The hollow handle of a hand chain hoist has a front shell and this back shell, which also ties the handle to the hoist's brake cover. Positions are from the turning axis, x along the arm; depths from the front shell's rear rim, toward the hoist.

- Lie inside the front shell's walls: 33.7 mm behind the axis, ±45.7 mm at the ears (x = 0), ±25 mm along the arm. Cover the mechanism to x = 93.5 mm.
- Join the front shell at (0, ±37.5), with spacers of 7.1 mm diameter pressed in here, and at (80, ±12), with M5 screws from behind.
- Turn on the cover: a 2 mm wall with a 51.6 mm hole, its faces at depths 1.3 and 3.3 mm. The handle must not come off it.
- Let a 46 mm gear boss turn in the middle.
- Support an 8 mm selector shaft at x = 41.5, which loads this shell with about 1.2 kN.
- Outdoors; 20,000 a year.

Most of this shell is a flat lid, but its middle must be a bearing that can't come off. A drawn collar does this without another piece: it passes through the cover's hole and is then rolled outward behind it. Soft DC01 sheet, 2 mm thick, takes both the drawing and the rolling.

The collar is 50.4 mm outside, so it has 0.6 mm a side in the cover, and its 46.4 mm bore has 0.2 mm a side round the gear boss. The bore therefore meets the boss before the collar meets the cover's hole: the boss centres the handle and takes its radial load, while the cover keeps it from tilting and from coming off. The rolled lip reaches 55.4 mm across. Around the collar the sheet is raised by 1.2 mm into a narrow ring, so only this ring rubs on the cover's outer face. Ring and lip hold the 2 mm wall with 0.7 mm of play.

The flat part follows the front shell with about 0.4 mm of gap and ends at 94 mm. The selector shaft's 8.3 mm hole bears 1,200 / (8 x 2) = 75 MPa. Spacer holes are 7.05 mm for a press fit, screw holes 5.5 mm. Powder coat keeps rust off.

The model, in CadQuery:

```python
"""Lever back: the handle's back shell, called the inner shell below.

z = 0 is the flat's inner face, 2 mm inside the front shell's rear rim, and z runs toward the hoist: depth = z - 2.
"""

from math import radians, sin, tan
import cadquery as cq

COVER_T = 2
PRESS = 0.05
LEVER_T = 2
LEVER_BORE = 46.4
EARS, POSTS, POST_D, BACK_END = [(0, -37.5), (0, 37.5)], [(80, -12), (80, 12)], 7.1, 94
SEAT_RISE, SEAT_RING, COLLAR_PLAY, COLLAR_RIM, COLLAR_BEND = 1.2, 28, 0.7, 27.7, 0.8  # the inner shell's collar
SELECTOR_X = 41.5
SELECTOR_SHAFT = 8


def both_sides(corners):
    """Corners and their mirror images, in one round."""
    return [*corners, *[(x, -y, r) for x, y, r in corners[::-1] if y]]


def outline(plane, corners):
    """A closed outline from corners (x, y, radius)."""
    path = cq.Workplane(plane)
    for i, (x, y, r) in enumerate(corners):
        corner = cq.Vector(x, y)
        back = (cq.Vector(*corners[i - 1][:2]) - corner).normalized()
        ahead = (cq.Vector(*corners[(i + 1) % len(corners)][:2]) - corner).normalized()
        half = back.getAngle(ahead) / 2
        start = corner + back * (r / tan(half))
        path = path.lineTo(start.x, start.y) if i else path.moveTo(start.x, start.y)
        if r:
            middle = corner + (back + ahead).normalized() * (r / sin(half) - r)
            end = corner + ahead * (r / tan(half))
            path = path.threePointArc((middle.x, middle.y), (end.x, end.y))
    return path.close()


def plate(corners, t, holes=()):
    """A flat blank with round holes (x, y, d)."""
    blank = outline("XY", corners).extrude(t)
    for x, y, d in holes:
        blank = blank.cut(cq.Workplane("XY").moveTo(x, y).circle(d / 2).extrude(t))
    return blank


SELECTOR_HOLE = (SELECTOR_X, 0, SELECTOR_SHAFT + 0.3)
BACK_HOLES = [SELECTOR_HOLE, *[(*e, POST_D - PRESS) for e in EARS], *[(*s, 5.5) for s in POSTS]]
LEVER_BACK = both_sides([(-45.2, 0, 33.1), (0, 49, 7.6), (21.9, 24.6, 27.4), (BACK_END, 24.6, 8)])
COLLAR_FLANK = LEVER_T + SEAT_RISE + COVER_T + COLLAR_PLAY


def collar_skin(lift):
    """Corners of the inner shell's inner (lift 0) or outer (lift LEVER_T) face, from its flat over the seat ring into the collar."""
    shift = lift * tan(radians(15))
    ramp = SEAT_RISE / tan(radians(30))
    return [(SEAT_RING + ramp + 2, lift, 0), (SEAT_RING + ramp + shift, lift, 3 - lift), (SEAT_RING + shift, SEAT_RISE + lift, 1 + lift),
            (LEVER_BORE / 2 + lift, SEAT_RISE + lift, COLLAR_BEND + LEVER_T - lift)]


def inner_shell(end):
    """z runs toward the brake cover; end: the corners that close the collar, from its bore to its outside."""
    collar = outline("XZ", [*collar_skin(0), *end, *collar_skin(LEVER_T)[::-1]]).revolve(360, (0, 0, 0), (0, 1, 0))
    return plate(LEVER_BACK, LEVER_T, [*BACK_HOLES, (0, 0, 2 * collar_skin(0)[0][0])]).union(collar)


bore = LEVER_BORE / 2

result = inner_shell([(bore, COLLAR_FLANK + LEVER_T, COLLAR_BEND + LEVER_T), (COLLAR_RIM, COLLAR_FLANK + LEVER_T, 0), (COLLAR_RIM, COLLAR_FLANK, 0), (bore + LEVER_T, COLLAR_FLANK, COLLAR_BEND)])
```
